The head of a bench tool rolls about a round stem inside a sleeve. A hand knob has to lock that roll.

Distances are from the stem's axis:
- Stem surface at 4.9 mm. An M4 tapped hole, square to the stem, ends at a boss face at 11 mm.
- Neighbouring pieces crowd the knob's foot. Up to 15 mm out, stay within 6 mm of the knob's own axis, and from there to 16 mm within 8 mm. From 23 mm out, a radius of 15 mm is free; between 16 and 23 mm the limit widens evenly.

Load: the head, rolled right over, turns the stem with 1.2 Nm. The screw's tip and the sleeve's opposite wall both rub on the stem, and friction may be as low as 0.15.

It is tightened by fingers alone, indoors. Yearly need: 20,000, one per product.

The stem needs 1.2 Nm / (2 x 0.15 x 4.9 mm) = 816 N from the screw, and an M4 thread takes about 0.65 Nm to give that. On a round knob as wide as the 13.5 mm hub, thumb and finger would each have to push with 48 N. Two wings, 26 mm across, bring it down to 25 N.

Wings that wide would strike the neighbours at the foot, so their undersides rise on a cone from the hub's edge and reach full width only 7.5 mm up. They are 3.4 mm thick and stand 14 mm high, with rounded outer corners.

The knob is ABS, moulded over a standard M4 x 14 bolt whose hexagon head sits 3.5 mm above the foot. With the tip on the stem, the foot stays 4.4 mm clear of the boss. The mould parts on the cone, so it needs no slides.

The model, in CadQuery:

```python
"""Roll knob. A wing knob; its wings rise from the hub, and so pass over the pieces that crowd its foot.

The origin is the middle of the foot, 15.4 mm from the stem's axis when the tip is on the stem; z points away from the stem.
"""

from math import cos, radians
import cadquery as cq

WING_L, WING_H, WING_T, WING_RISE = 26, 14, 3.4, 7.5  # the roll knob's wings
LOCK_D = 15.5
LOCK_H = 8.5
LOCK_GRIP = 3.5
LOCK_HUB = LOCK_D - 2

BOLT_HEADS = {4: (7, 2.8), 5: (8, 3.5), 6: (10, 4), 8: (13, 5.3)}  # ISO 4017: across flats, height


def bolt_room(part, d, grip):
    """Takes the bolt that a piece is moulded over out of the part."""
    flats, height = BOLT_HEADS[d]
    shank = cq.Workplane("XY").circle(d / 2).extrude(grip)
    head = cq.Workplane("XY").workplane(offset=grip).polygon(6, flats / cos(radians(30))).extrude(height)
    return part.cut(shank).cut(head)


side = (
    cq.Workplane("XZ")
    .moveTo(0, 0)
    .lineTo(LOCK_HUB / 2, 0)
    .lineTo(WING_L / 2, WING_RISE)
    .lineTo(WING_L / 2, WING_H - 4)
    .tangentArcPoint((WING_L / 2 - 4, WING_H), relative=False)
    .lineTo(0, WING_H)
    .close()
    .revolve(360, (0, 0, 0), (0, 1, 0))
)
hub = cq.Workplane("XY").circle(LOCK_HUB / 2).extrude(LOCK_H, taper=1.5)

knob = cq.Workplane("XY").slot2D(WING_L, WING_T).extrude(WING_H, taper=1).intersect(side).union(hub)
knob = bolt_room(knob, 4, LOCK_GRIP)

result = knob
```
